Inside a driverless carrier, a front wall must keep floor dirt away from the lift's gears, stiffen the base plate below it, and let seven finished leads through. It stands between two side walls whose inner faces are 374 mm apart, under a tray 157 mm above the base plate, and a pivot in front of it pushes up on the plate at mid-width with up to 4 kN. The leads pass a split entry frame, 126 × 58 mm, centred 4 mm left of the middle and 125 mm above the base plate, with M5 screws at ±54.5 mm across and ±16 mm up; the largest plug is 17 × 15 mm, and 300 walls are needed a year.

The wall works as a beam on edge between the side walls: 4 kN in the middle of 374 mm gives 374 N m. A flat 4 mm sheet of S235, 157 mm high, is enough. At its weakest section, through the cable opening, it sees about 40 MPa. Flat sheet needs only the laser, and it welds along three edges.

The opening is 91 × 36 mm with 3 mm corners, so every plug goes through before the frame is closed round its lead. It sits high because the entry frame does, and that leaves a 14 mm bridge above it and a deep solid strip below. Four 5.5 mm holes take the frame's screws. The rest stays closed, since any other hole would let dirt in to the gears.

The model, in build123d:

```python
"""Cross member, drawn lying flat: x runs across from mid-width, y up from the base plate, z from the gears' side to the front.

BASE_Z, FLOOR (the base plate's top), FRAME_TOP and ENTRY_Z are heights above the ground.
"""

from build123d import *

CLEAR = {3: 3.4, 4: 4.5, 5: 5.5, 6: 6.6, 8: 9}


def pair(x, y):
    return [(-x, y), (x, y)]


def four(x, y):
    return pair(x, -y) + pair(x, y)


BASE_Z = 25
BASE_T = 10
FLOOR = BASE_Z + BASE_T
FRAME_X = 187
FRAME_T = 4
FRAME_TOP = 192
WAY_PITCH = 21
LONG_ENTRY = 4
ENTRY_X = -4
ENTRY_Z = 160


def entry_screws(count):
    return four((count * WAY_PITCH + 25) / 2, 16)


def entry_cut_out(place, count):
    """The opening and the screw holes in the sheet behind an entry frame."""
    with BuildSketch(Plane(place), mode=Mode.PRIVATE) as opening:
        RectangleRounded(count * WAY_PITCH + 7, 36, 3)
        with Locations(*entry_screws(count)):
            Circle(CLEAR[5] / 2)
    extrude(opening.sketch, 2 * FRAME_T, both=True, mode=Mode.SUBTRACT)


def frame_web(length, *entry):
    """A wall that shuts in the lift's gears, with a cut-out if an entry frame's place and count are given."""
    with BuildPart() as web:
        with BuildSketch():
            Rectangle(length, FRAME_TOP - FLOOR, align=(Align.CENTER, Align.MIN))
        extrude(amount=FRAME_T)
        if entry:
            entry_cut_out(*entry)
    return web.part


result = frame_web(2 * FRAME_X, Pos(ENTRY_X, ENTRY_Z - FLOOR), LONG_ENTRY)
```
